The end of a transfer cart needs a removable cover through which a scanner and a beacon can work. Use the floor, the cart's centre line and the cover's outer face as datum.

- Neighbouring covers begin 445.5 mm each side of the centre. Welded supports have M8 threads at ±427, heights 132 and 416, and one on the centre at 426. Expect 1 mm of position error.
- The edging above ends at 438. Keep at least 100 above the floor.
- The scanner's hood occupies heights 225 to 266. Its sight centre is 36 behind the outer face, and it needs a 165° level view. A sheet recess will be welded behind your opening.
- The beacon is 54 wide, from 307 to 353 high, with its front 5 behind the outer face.

It sees knocks and swarf indoors. Quantity: 80 a year.

The scanner's view sets the largest feature. An opening 666 wide puts its edges 333 from the centre. From 36 behind the face, each side loses atan(36/333) = 6.2°, leaving about 168° against the 165° needed. The opening runs from height 197 to 272, which clears the hood by 6 above.

I use flat 3 mm S235 sheet, laser-cut, so all openings and holes come from one setup and the recess can be welded on. The sheet is 889 × 326. That leaves 1 mm at each side for the seam, and 1 mm below the edging. Its lower edge is at 111.

A 64 × 56 window with rounded corners shows the beacon, with 5 clear at each side. Four corner holes and one at top centre are 10 in diameter, so an M8 screw can shift 1 mm each way to meet the welded supports.

The model, in CadQuery:

```python
"""End skirt."""

import cadquery as cq

HEIGHT = 600
DECK_T = 12
BAND_H = 150
UNDER_DECK = HEIGHT - DECK_T
UNDER_BAND = UNDER_DECK - BAND_H
SHEET = 3
SEAM = 1
SKIRT_LOW, SKIRT_TOP = 111, UNDER_BAND - SEAM
SKIRT_MID, SKIRT_H = (SKIRT_LOW + SKIRT_TOP) / 2, SKIRT_TOP - SKIRT_LOW
SCREW_EDGE, SCREW_RISE, SKIRT_HOLE = 18, 142, 10
SCREW_ROWS = (SKIRT_MID - SCREW_RISE, SKIRT_MID + SCREW_RISE)
END_SEAM = 445
BEACON_Z = 333
WINDOW = (64, 56)
RECESS_W = 666
RECESS_LOW = 197
RECESS_H = 75
RAIL_W = 24
RAIL_ROWS = (SKIRT_LOW + RAIL_W / 2, UNDER_BAND - RAIL_W / 2)
SIDES = (-1, 1)


def slab(size, z0, z1, centre=(0, 0), radius=0):
    """A rectangular pad or pocket between two heights."""
    body = cq.Workplane("XY", origin=(*centre, z0)).rect(*size).extrude(z1 - z0)
    return body.edges("|Z").fillet(radius) if radius else body


def skirt_blank(width):
    """A skirt from seam to seam, with its four corner screws."""
    return (
        slab((width - SEAM, SKIRT_H), 0, SHEET, (0, SKIRT_MID), 2)
        .faces(">Z")
        .workplane(origin=(0, 0, 0))
        .pushPoints([(s * (width / 2 - SCREW_EDGE), z) for s in SIDES for z in SCREW_ROWS])
        .hole(SKIRT_HOLE)
    )


result = (
    skirt_blank(2 * END_SEAM)
    .faces(">Z")
    .workplane(origin=(0, 0, 0))
    .pushPoints([(0, RAIL_ROWS[1])])
    .hole(SKIRT_HOLE)
    .cut(slab(WINDOW, 0, SHEET, (0, BEACON_Z), 5))
    .cut(slab((RECESS_W, RECESS_H), 0, SHEET, (0, RECESS_LOW + RECESS_H / 2)))
)
```
